This is one layer of a servo rotor's iron core: 160 make the 80 mm length, 640,000 a year.

From the axis: the shaft is 32.05 mm across, with a keyway 6 mm wide and 2.8 mm deep. Outside sit eight poles of magnet tiles, each 23.5 mm wide with a curved seat of 33.05 mm radius, including 0.05 mm for glue. The tiles lie in two rows, each covering half the length. To smooth the torque, the rear row must stand 7.5 degrees round from the front row, and each tile within about 0.1 mm of its place. One shape of layer must serve both rows. Peak torque is 20 N m.

The 7.5 degree offset has to come from one shape, so I make the layer slightly unsymmetrical. Eight ribs on the rim stand 3.75 degrees off symmetry about the tongue in the bore. Turn the layer over and the error changes sides, so a rear half stacked upside down gives the full 7.5 degrees.

The ribs are 1.7 mm wide and 0.9 mm high. The gap between neighbouring tiles is about 1.9 mm, so each tile is placed within about 0.1 mm and doesn't rely on a glueing jig.

It is stamped from 0.5 mm M400-50A in a compound die, which cuts bore, tongue and ribs in one stroke, so they can't drift apart. The outside is 66 mm. The 32 mm bore presses onto the shaft with 0.05 mm of grip, and the tongue is 5.9 mm wide to enter the keyway. Four 5 mm holes lie on a 50 mm circle.

The model, in CadQuery:

```python
"""Rotor lamination. The ribs stand off symmetry about the tongue by half the poles' offset; the rear half of the stack is turned over, which gives the whole offset."""

from math import cos, radians, sin
import cadquery as cq

SHEET = 0.5
POLES, POLE_OFFSET = 8, 7.5
CORE = 66
CORE_SEAT = 32
CORE_KEY, CORE_KEY_DEPTH, CORE_HOLE, CORE_HOLE_CIRCLE = 6, 2.8, 5, 50
CORE_RIB, CORE_RIB_HEIGHT, CORE_RIB_RADIUS = 1.7, 0.9, 0.25  # ribs that place the tiles within 0.1


def turned(point, angle):
    c, s = cos(radians(angle)), sin(radians(angle))
    return (point[0] * c - point[1] * s, point[0] * s + point[1] * c, *point[2:])


def polar(radius, angle):
    return turned((radius, 0), angle)


def pinwheel(point):
    return [turned(point, 90 * k) for k in range(4)]


MAGNET_ANGLES = [360 / POLES * k + offset for offset in (-POLE_OFFSET / 2, POLE_OFFSET / 2) for k in range(POLES)]
CORE_HOLES = pinwheel(polar(CORE_HOLE_CIRCLE / 2, 45))

key = (
    cq.Workplane("XY", origin=(CORE_SEAT / 2 - CORE_KEY_DEPTH + 0.3, 0, 0))
    .box(2 * CORE_KEY_DEPTH, CORE_KEY - 0.1, SHEET, centered=(False, True, False))
    .edges("|Z")
    .fillet(0.5)
)

lamination = (
    cq.Workplane("XY")
    .circle(CORE / 2)
    .extrude(SHEET)
    .polarArray(CORE / 2, MAGNET_ANGLES[0] + 180 / POLES, 360, POLES)
    .rect(2 * CORE_RIB_HEIGHT, CORE_RIB)
    .extrude(SHEET)
    .edges("|Z")
    .fillet(CORE_RIB_RADIUS)
    .faces(">Z")
    .workplane(origin=(0, 0, 0))
    .hole(CORE_SEAT)
    .union(key)
    .faces(">Z")
    .workplane(origin=(0, 0, 0))
    .pushPoints(CORE_HOLES)
    .hole(CORE_HOLE)
)

result = lamination
```
